Grit must stay off a bevel gear in an open thumb joint, and its grease must stay on. Datum: the joint's centre, with the gear's axis as Y.

The gear's tooth tips lie on a cone that starts at y 4.2 on the axis and rises 0.26 mm for each millimetre of radius, out to 10.6 mm. The teeth begin 7.5 mm from the axis. A fixed cheek behind the gear has a rim, 23.08 mm across, from y 7.8 to its face at y 8.9. The rim is missing for 50° each side of the rear. There the driving pinion, 7.4 mm across, comes in 20° off the middle and meshes about 9 mm from the axis.

In front of the gear a toothed sector swings past. Its back edge reaches y 6.1 at 7.6 mm from the axis. Two lugs on its back go on to 9.2 mm from the axis, at up to y 5.6. Moving shells pass 12.1 mm from the axis.

The guard carries no load but may be touched and wiped. Two go into each hand, so 800 a year.

Between tooth tips and swinging sector there is room for sheet only. I use stainless 304, 0.2 mm thick, which stands wiping without paint. It is laser-cut, pressed and trimmed.

The form is a shallow cone with a skirt. The cone follows the tooth tips at 0.15 mm, and the skirt, 23.14 mm inside, slips over the cheek's rim with 0.03 mm a side for the bond. An inside radius of 1 mm joins them, five times the sheet, so it can be pressed without tearing.

The hole in the middle is 16 mm across. The sector's back edge stands 7.6 mm from the axis and so passes inside it. Its lugs pass about 0.3 mm in front of the sheet. The hole leaves the inner 0.5 mm of the teeth bare: a guard that covered them would catch the sector's back edge. Grit can reach the teeth there and grease can leave them, so the guard as drawn misses its need on that strip. The sector's back edge must be turned down to y 5.6, level with its lugs, over its last 0.7 mm, which lies behind its teeth. The hole can then be 15 mm across: it covers the gear's teeth, and the sheet's front, at y 5.8 there, clears the sector by 0.2 mm.

At the rear a wedge of 54° each way is open. The pinion takes asin(3.7 / 8.9), about 25°, on top of its 20° offset, so about 9° is left. The guard's ends still lie on the rim, which begins at 50°.

CAD program (FreeCAD, mm):

```python
"""Base guard. The origin is the joint's centre; Z is the gear's axis, which the brief calls Y, and the open rear lies on +X."""

import math
import FreeCAD as App
import Part
from FreeCAD import Vector

BOND = 0.03
ADDENDUM = 0.9
module, pinion, wheel = 0.6, 11, 35
offset = 4.2
guard_bore = 16
inner, radius = 8.9, 11.8
GUARD_SHEET, GUARD_GAP, GUARD_CORNER, GUARD_ARC = 0.2, 0.15, 1, 126  # a drawn guard over a side gear's fine teeth: gap to their tips, inside radius, and degrees each way
Z = Vector(0, 0, 1)


def tip_slope(module, teeth, mate):
    """Rise per unit of radius of the cone along the tips of a straight bevel gear whose apex is the origin and whose axis is Z."""
    pitch, length = math.atan2(teeth, mate), module * math.hypot(teeth, mate) / 2
    r = length * math.sin(pitch) + ADDENDUM * module * math.cos(pitch)
    z = length * math.cos(pitch) - ADDENDUM * module * math.sin(pitch)
    return z / r


def guard_form(wall, top):
    """Section points of a guard's inner face, or with wall its outer face: a cone along the tips of the teeth, a rounded corner, and a skirt up to top."""
    r, slope = radius - GUARD_SHEET - BOND + wall, tip_slope(module, wheel, pinion)
    apex, floor = offset - (GUARD_GAP + wall) * math.hypot(1, slope), guard_bore / 2
    corner = GUARD_CORNER + wall
    centre = Vector(r - corner, 0, apex + slope * (r - corner) + corner * math.hypot(1, slope))
    start = math.atan(slope) - math.pi / 2
    arc = [centre + Vector(corner * math.cos(a), 0, corner * math.sin(a)) for a in (start, start / 2, 0)]
    return [Vector(floor, 0, apex + slope * floor)] + arc + [Vector(r, 0, top)]


o = guard_form(GUARD_SHEET, inner)
i = guard_form(0, inner)

section = Part.Face(Part.Wire([
    Part.LineSegment(o[0], o[1]).toShape(),
    Part.Arc(o[1], o[2], o[3]).toShape(),
    Part.LineSegment(o[3], o[4]).toShape(),
    Part.LineSegment(o[4], i[4]).toShape(),
    Part.LineSegment(i[4], i[3]).toShape(),
    Part.Arc(i[3], i[2], i[1]).toShape(),
    Part.LineSegment(i[1], i[0]).toShape(),
    Part.LineSegment(i[0], o[0]).toShape(),
]))

# The wedge through which the pinion reaches the teeth stays open
section.rotate(Vector(0, 0, 0), Z, 180 - GUARD_ARC)
result = section.revolve(Vector(0, 0, 0), Z, 2 * GUARD_ARC)
Part.show(result)
```
